- This ring traps the first steam that leaks under a safety valve's disc, so that the valve pops. Its height is tuned on live steam, in steps under 0.1 mm.
- Heights are from the seat plane, where the disc's flat face rests.
- Nozzle: M24×1.5 male thread, from 2 mm below the seat down to a deck at 13 mm below.
- Disc: face out to 26 mm diameter, then a lip 1.2 mm deep, 28.8 mm inside at its edge. Steam must escape downward past the lip.
- Working gap under the disc's face: 0.2 mm.
- Locking pin: radial, 8 mm below the seat, 3 mm tip reaching in to 19.5 mm from the axis. It may key the ring but not clamp it.
- The ring enters the body on the nozzle, through an M52×1.5 thread.
- Steam at about 180 °C; 8,000 a year.

Fine steps come from thread and notches together: 1.5 mm pitch over 20 notches is 0.075 mm a step.

The rim is 43 mm in diameter, which passes the M52 thread, and 5 mm thick, centred on the pin. Its notches are 4 mm wide for the 3 mm tip and 3 mm deep. The tip stands 2 mm in and stays 1 mm off the floor, so it cannot clamp.

Above the rim a hub tapers from 30 mm to 25 mm at the top. The narrow top closes the gap under the disc's face, and the cone leaves steam a way down inside the lip. The ring is 10.3 mm high and ends 0.2 mm under the seat.

It is turned from hollow C360 brass bar, which cuts freely and suits a thread that is moved by hand. The notches run right through the rim, so a 4 mm cutter makes each in one pass.

The model, in FreeCAD:

```python
"""Lower ring, drawn upright from its underside, which is 10.5 mm below the seat.

Sizes that end in _Z are heights over the valve's inlet face; the first of PINS_Z is this ring's pin.
"""

import FreeCAD as App
import Part
from FreeCAD import Vector

NOZZLE_THREAD = (24, 1.5)
SEAT_Z = 64
PINS_Z = (56, 72)
RING_D, RING_T, NOTCHES, NOTCH_W, NOTCH_DEPTH = 43, 5, 20, 4, 3
RING_Z, RING_GAP, RING_HUB_D, RING_LIP_D = PINS_Z[0] - RING_T / 2, 0.2, 30, 25  # set on steam, about 3 notches under the disc
RING_H = SEAT_Z - RING_GAP - RING_Z
RING = [(RING_LIP_D / 2, RING_H), (RING_HUB_D / 2, RING_T + 1), (RING_HUB_D / 2, RING_T), (RING_D / 2, RING_T), (RING_D / 2, 0)]

root = RING_D / 2 - NOTCH_DEPTH
a = Vector(root + NOTCH_W / 2, NOTCH_W / 2, 0)
b = Vector(root + NOTCH_W / 2, -NOTCH_W / 2, 0)
c = Vector(RING_D / 2 + NOTCH_DEPTH, -NOTCH_W / 2, 0)
d = Vector(RING_D / 2 + NOTCH_DEPTH, NOTCH_W / 2, 0)
outline = Part.Wire([
    Part.Arc(a, Vector(root, 0, 0), b).toShape(),
    Part.makePolygon([b, c, d, a]).Edges[0],
    Part.LineSegment(c, d).toShape(),
    Part.LineSegment(d, a).toShape(),
])
notch = Part.Face(outline).extrude(Vector(0, 0, RING_T))
notches = [notch.rotated(Vector(0, 0, 0), Vector(0, 0, 1), i * 360 / NOTCHES) for i in range(NOTCHES)]

profile = [(NOZZLE_THREAD[0] / 2, RING_H), *RING, (NOZZLE_THREAD[0] / 2, 0)]
points = [Vector(r, 0, z) for r, z in profile]
ring = Part.Face(Part.makePolygon(points + points[:1])).revolve(Vector(0, 0, 0), Vector(0, 0, 1), 360)
ring = ring.cut(notches)

result = ring
Part.show(result)
```
